- Softens the landing of a small air piston at the front of its stroke, up to 150 times a minute, with up to 47 N behind it.
- Sits on the piston's front face, round a 3.97 mm rod, and must stay there without help.
- Datum: that front face. At the end of the stroke the cylinder's flat end wall is 1.0 mm away.
- The wall has a 6.2 mm opening in its middle, where the rod passes. The bore is 10 mm.
- Return air enters through the side of the bore. It must push the piston off the wall at only 0.1 MPa, against 3.6 N of seal friction.
- Light grease, dry air; 3,000 a year.

The space is a ring 1 mm thick, so the bumper is a flat washer, injection moulded in TPU. A 3.7 mm bore on the 3.97 mm rod grips by its own stretch.

An outside of 8.5 mm leaves a path for air along the bore's wall and still overlaps the 6.2 mm opening. It lands on about 22 mm², so 47 N presses with 2.1 MPa.

A plain washer would seal against the wall. Air would then reach only the rim outside it: 0.1 × π/4 × (10² − 8.5²) = 2.2 N, less than the 3.6 N needed to start. Two crossed grooves, 1 mm wide and 0.3 mm deep, carry air across the landing face to the middle. It then acts on all but 22 of the 66 mm² round the rod, which gives 4.4 N.

The part in FreeCAD (millimetres):

```python
"""Bumper. Grooves across its landing face let the air in to the middle when it is seated."""

import FreeCAD as App
import Part
from FreeCAD import Vector

BUMPER_D, BUMPER_BORE, BUMPER_T, VENT_W, VENT_DEPTH = 8.5, 3.7, 1, 1, 0.3

bumper = Part.makeCylinder(BUMPER_D / 2, BUMPER_T)
bore = Part.makeCylinder(BUMPER_BORE / 2, BUMPER_T + 2, Vector(0, 0, -1))
bumper = bumper.cut(bore)

# the vents run out through the top
vent_z = BUMPER_T - VENT_DEPTH
vent_x = Part.makeBox(2 * BUMPER_D, VENT_W, VENT_DEPTH + 1, Vector(-BUMPER_D, -VENT_W / 2, vent_z))
vent_y = Part.makeBox(VENT_W, 2 * BUMPER_D, VENT_DEPTH + 1, Vector(-VENT_W / 2, -BUMPER_D, vent_z))
bumper = bumper.cut(vent_x.fuse(vent_y).removeSplitter())

result = bumper.removeSplitter()
Part.show(result)
```
